Three AAA cells lie side by side in a toy's battery bay, and this part joins the plus pole of one to the minus pole of the next, carrying up to 0.6 A indoors. Measured from the bay's floor and from the back of the wall slot that it slides down into, the two cell axes are 5.5 mm up and 11.3 mm apart, the slot is 21.4 mm wide and 0.8 mm deep with lips 0.38 mm from its back at both edges, and the door closes 11.2 mm up. Ribs end 2.1 mm from the slot's back: through a 4.2 mm gap in them the plus pip (at least 0.8 mm high) must make contact but a flat cell end must not, while at the minus pole a coil spring of 4.9 mm bore, pressing with up to 4.5 N, has to be centred and soldered; 120,000 are needed a year.

The part is a flat conductor with two raised points, so it is stamped and embossed from 0.4 mm steel strip, then nickel-plated to resist rust and take solder.

The plate is 21.3 × 10.5 mm, and the slot's lips pinch its edges. Small barbs near the foot make it 21.6 mm wide, so they bite about 0.1 mm into each side of the slot.

Each pole rises 1.2 mm, which puts its top 1.6 mm from the slot's back and 0.5 mm behind the ribs. A 0.8 mm pip reaches it with 0.3 mm to spare, and a flat end stops on the ribs.

The pole is a 45° cone. Its 4.8 mm foot centres the 4.9 mm spring. Where it enters the ribs it has narrowed to 4.0 mm, so it passes the 4.2 mm gap. Both poles are alike, so one stamping serves either end of the bay.

The model, in FreeCAD:

```python
"""Bridge contact."""

import FreeCAD as App
import Part
from FreeCAD import Vector

BARB = 0.15  # on the edges of what is pressed into a slot
CELL_PITCH = 11.3
CELL_DEEP = 19.3
BAY_FLOOR = 13.8
STRIP_T = 0.4
CONTACT_W = 10
CONTACT_H = 10.5
CORNER_R = 0.6
POLE_D = 2.4
POLE_H = 1.2
BARB_AT = 2
BARB_L = 1


def both_sides(corners):
    """A symmetric outline from its right half."""
    return [*corners, *((-x, y) for x, y in corners[::-1])]


def contact_outline(half):
    """Each edge has a barb that bites into its slot."""
    corners = both_sides([(half, 0), (half, BARB_AT - BARB_L), (half + BARB, BARB_AT), (half, BARB_AT + BARB), (half, CONTACT_H)])
    points = [Vector(x, y, 0) for x, y in corners]
    return Part.Face(Part.makePolygon([*points, points[0]]))


def pole(x, z):
    return Part.makeCone(POLE_D / 2 + POLE_H, POLE_D / 2, POLE_H, Vector(x, CELL_DEEP - BAY_FLOOR, z))


cells = (-CELL_PITCH / 2, CELL_PITCH / 2)

plate = contact_outline(max(cells) + CONTACT_W / 2).extrude(Vector(0, 0, STRIP_T))

# upright edges at the four outer corners
corner_edges = [
    e for e in plate.Edges
    if abs(e.CenterOfMass.z - STRIP_T / 2) < 1e-4
    and min(abs(e.CenterOfMass.y), abs(e.CenterOfMass.y - CONTACT_H)) < 1e-4
]
plate = plate.makeFillet(CORNER_R, corner_edges)

plate = plate.fuse([pole(x, STRIP_T) for x in cells]).removeSplitter()
plate = plate.cut([pole(x, 0) for x in cells]).removeSplitter()

result = plate
Part.show(result)
```
